We need the piece that joins a robot hand to the arm's tool flange. Heights are from the flange face, positive towards the hand.

- Arm side: ISO 9409-1-50-4-M6. Flange 63 mm across, 31.5 mm pilot recess, four M6 threads on a 50 mm circle, a hole for a 6 mm pin on the same circle midway between two of them.
- Hand side: flat face at 2.7 mm with a central opening 68 mm across and 2.5 mm deep. A 3.02 mm pin hole, 3.8 mm deep, lies 37.2 mm from the axis, opposite the flange's pin.
- A V-ring clamps both pieces by their rims. The hand's rim is 87 mm across, 1.2 mm thick at its edge, and slopes at 15° to an 80.6 mm neck. Yours must mirror it.

The hand covers the flange screws once it is on. Loads are 100 N towards the arm and about 6 N m of bending. Indoors, ten a year.

Nearly everything here is round about one axis, so I turn it from 6061-T6 bar and then drill it. The load is small: 6 N m on screws 35 mm apart is about 85 N each.

The screws go in before the hand, so four countersinks take their heads below the top face at 5 mm, 0.2 mm clear of the floor of the hand's opening. The plate they sit in is 5 mm thick.

A 31.47 mm pilot centres the piece on the arm, and a 67.84 mm hub centres the hand. The rim mirrors the hand's: 87 mm across, 1.2 mm at the edge, 15° slope. Outside the flange a skirt reaches 2 mm back over its edge, in a 64 mm recess. That leaves 4.7 mm of metal behind the rim where 2.7 mm would remain without it.

A reamed 6 mm hole takes the flange's pin. A 2.98 mm one holds a pressed 3 mm pin that sets the hand's angle. The 24 mm bore has no function here beyond saving weight.

The part in CadQuery (millimetres):

```python
"""Arm adapter. The hand is towards +z. z = 0 is the back of the skirt and pilot, so the flange face lies at z = 2."""

import math
import cadquery as cq

PRESS = 0.02
JOIN_Z, RIM_R, RIM_THICK, RIM_BEVEL, NECK_R = 4.7, 43.5, 1.2, 15, 40.3   # V-rims of the coupling
HUB_R = 34
HUB_Z = 7
KEY_PIN = (-37.2, 0)
TOOL_PCD, TOOL_PILOT, TOOL_FLANGE, TOOL_DEEP, ADAPTER_BORE = 50, 31.5, 64, 2, 24  # ISO 9409-1-50-4-M6
CLEAR = {6: 6.6}
LEAD_IN = 0.3

BEVEL = math.tan(math.radians(RIM_BEVEL))


def rim_half(r):
    """Half the height of the two V-rims together, at radius r."""
    return round(RIM_THICK + (RIM_R - r) * BEVEL, 3)


PILOT_R, HUB_FIT = (TOOL_PILOT - 0.03) / 2, HUB_R - 0.08
ADAPTER = [(ADAPTER_BORE / 2, 0), (PILOT_R - 0.5, 0), (PILOT_R, 0.5), (PILOT_R, TOOL_DEEP), (TOOL_FLANGE / 2, TOOL_DEEP), (TOOL_FLANGE / 2, 0), (NECK_R, 0),
           (NECK_R, JOIN_Z - rim_half(NECK_R)), (RIM_R, JOIN_Z - RIM_THICK), (RIM_R, JOIN_Z), (HUB_FIT, JOIN_Z), (HUB_FIT, HUB_Z - 0.5), (HUB_FIT - 0.5, HUB_Z), (ADAPTER_BORE / 2, HUB_Z)]

JOIN = cq.Workplane("XY", origin=(0, 0, JOIN_Z))
HUB_TOP = cq.Workplane("XY", origin=(0, 0, HUB_Z))

# bolts to an ISO 9409-1-50-4-M6 tool flange, and gives the wrist clamp its second rim
adapter = (
    cq.Workplane("XZ")
    .polyline(ADAPTER)
    .close()
    .revolve(360, (0, 0, 0), (0, 1, 0))
    # reamed pin holes with a lead-in
    .copyWorkplane(JOIN)
    .pushPoints([KEY_PIN])
    .cskHole(3 - PRESS, 3 - PRESS + 2 * LEAD_IN, 90)
    .copyWorkplane(HUB_TOP)
    .pushPoints([(TOOL_PCD / 2, 0)])
    .cskHole(6, 6 + 2 * LEAD_IN, 90)
    # clearance holes with the countersink of an ISO 10642 screw
    .copyWorkplane(HUB_TOP)
    .polarArray(TOOL_PCD / 2, 45, 360, 4)
    .cskHole(CLEAR[6], 2.24 * 6, 90)
)

result = adapter
```
